We need a shaft that carries the two leg cranks of a 40 g walking toy, one at each end and exactly half a turn apart. Measured from its middle, it runs in 2.15 mm bearing lands from 10.9 to 13.7 mm on both sides, between boss faces at 3.95 mm. A gear with a 1.988 mm bore is pressed on from one end to fill -3.0 to +3.8 mm, and needs a positive stop there. Each crank has a 2.04 mm socket from 16 mm to its floor at 23 mm, with a flat key 0.62 mm off the axis that ramps in from 18.5 mm. The socket's last 1.2 mm narrows to 1.988 mm, and two crush ribs there press the shaft's flat onto the key; these hold the crank on. A child leaning on the toy puts 5.5 N across the shaft at 22.8 mm and 14 mN m through it. It's handled with bare fingers whenever the toy is rebuilt. Yearly need: 100,000.

The 5.5 N acts 9.1 mm outside the bearing, so a 2 mm shaft sees 5.5 x 9.1 / 0.785 = 64 MPa. A plastic one would bend for good; soft steel has plenty in hand.

The gear's stop is a collar 3.2 mm across and 0.8 mm thick, with its inner face at -3.0 mm. Upsetting it from 2 mm wire wastes nothing, whereas turning from 3.2 mm bar would cut away about 60 % of the metal, 100,000 times a year. The collar also sets the end play, 0.15 mm short of the boss. The gear grips a rolled knurl, which is left smooth in the drawn shape.

The shaft is 46 mm long and reaches both socket floors. Each end has a flat 0.4 mm deep and 5.5 mm long, and the two face opposite ways. A crank goes on in one position only, so nobody can build the toy with its legs in step. Nickel plating keeps fingerprints from rusting it.

CAD program (CadQuery, mm):

```python
"""Output shaft. The flats at its ends face opposite ways, which sets the eccentrics half a turn apart."""

import cadquery as cq

LEAD_IN = 0.3
OUTPUT_HUB_HALF = 3.8
SHAFT_D = 2
SHAFT_HALF = 23
SHAFT_COLLAR_D = 3.2
SHAFT_COLLAR_T = 0.8
KEY_DEEP = 0.4
KEY_L = 5.5


def shaft_section():
    """Radius and height of the round blank, with the collar that stops the output gear."""
    r, collar_r, collar = SHAFT_D / 2, SHAFT_COLLAR_D / 2, -OUTPUT_HUB_HALF
    return [(0, -SHAFT_HALF), (r - LEAD_IN, -SHAFT_HALF), (r, LEAD_IN - SHAFT_HALF), (r, collar), (collar_r, collar), (collar_r, collar + SHAFT_COLLAR_T),
            (r, collar + SHAFT_COLLAR_T), (r, SHAFT_HALF - LEAD_IN), (r - LEAD_IN, SHAFT_HALF), (0, SHAFT_HALF)]


# The knurl for the gear stands 0.1 proud and is drawn smooth
blank = cq.Workplane("XZ").polyline(shaft_section()).close().revolve(360, (0, 0), (0, 1))
flats = (
    cq.Workplane("XY")
    .pushPoints([(side * SHAFT_D / 2, 0, side * SHAFT_HALF) for side in (1, -1)])
    .box(2 * KEY_DEEP, SHAFT_D, 2 * KEY_L)
)

result = blank.cut(flats)
```
